We need the rod that carries motion from a lip servo at the back of an animatronic head to a bellcrank in the muzzle. It pulls to lift the lip and pushes to lower it, with up to 155 N if the servo stalls at the end of its travel.

The two ball joints are 110.6 mm apart, centre to centre. At each end a ball cup screws onto a bought steel solder coupler. The coupler's collar is 3.2 mm across and faces the rod 15 mm from the ball's centre; from there a 2 mm shank reaches 9.5 mm further inward. On its way the rod passes through a slot 9 mm wide.

Each head has two rods, so ten a year. Weight matters a little, since the rod reverses quickly.

Pushing decides the section, since a long thin rod buckles before it crushes. A brass tube of 3.2 mm outside and 0.5 mm wall has a second moment of 4.0 mm⁴. Over the full 110.6 mm between balls it buckles at π² x 100,000 x 4.0/110.6² = 320 N, twice the stall force.

The 2.2 mm bore takes the couplers' 2 mm shanks with a gap that solder fills, and brass solders well to steel. Its outside matches the collars and leaves ample room in the slot. The tube weighs about 3 g.

The couplers use up 30 mm, which leaves 80.6 mm. I saw the tube to 80.5 mm; the cups' threads take up the rest. I deburr both ends inside and out, since the shanks have only 0.1 mm of room all round and the collars must seat squarely. It needs no other work.

The part in build123d (millimetres):

```python
"""Pushrod."""

import math
from build123d import *

DECK = 143.8  # the tops of the cheek brackets above the jaw's lowest point
RIGHT = 1
PLATE = 3
POST_X = -32.5
BELLCRANK_Z = -54
BELLCRANK_Y = 15
BELLCRANK_ARMS = ((28.5, 112), (31, 164))  # length and angle: to the pushrod, to the short link
BALL_RISE = 4.2
ROD_D = 3.2
ROD_WALL = 0.5
ROD_SHORT = 15
LIP_X = 66.5
LIP_Y = 12
WHEEL_R = 8
WHEEL_TOP = -9


def polar(radius, angle):
    return radius * math.cos(math.radians(angle)), radius * math.sin(math.radians(angle))


UP = (Align.CENTER, Align.CENTER, Align.MIN)


def at(x, y, z):
    return Vector(x, y, DECK + z)


def bellcrank_ball(s, arm):
    x, z = polar(*BELLCRANK_ARMS[arm])
    return at(POST_X + x, s * (BELLCRANK_Y - BALL_RISE), BELLCRANK_Z + z)


def wheel_ball(s):
    return at(LIP_X, s * (LIP_Y + WHEEL_R), WHEEL_TOP - PLATE - BALL_RISE)


outer = ROD_D
bore = ROD_D - 2 * ROD_WALL
length = math.floor(2 * ((wheel_ball(RIGHT) - bellcrank_ball(RIGHT, 0)).length - 2 * ROD_SHORT)) / 2

with BuildPart() as part:
    Cylinder(outer / 2, length, align=UP)
    Hole(bore / 2)

result = part.part
```
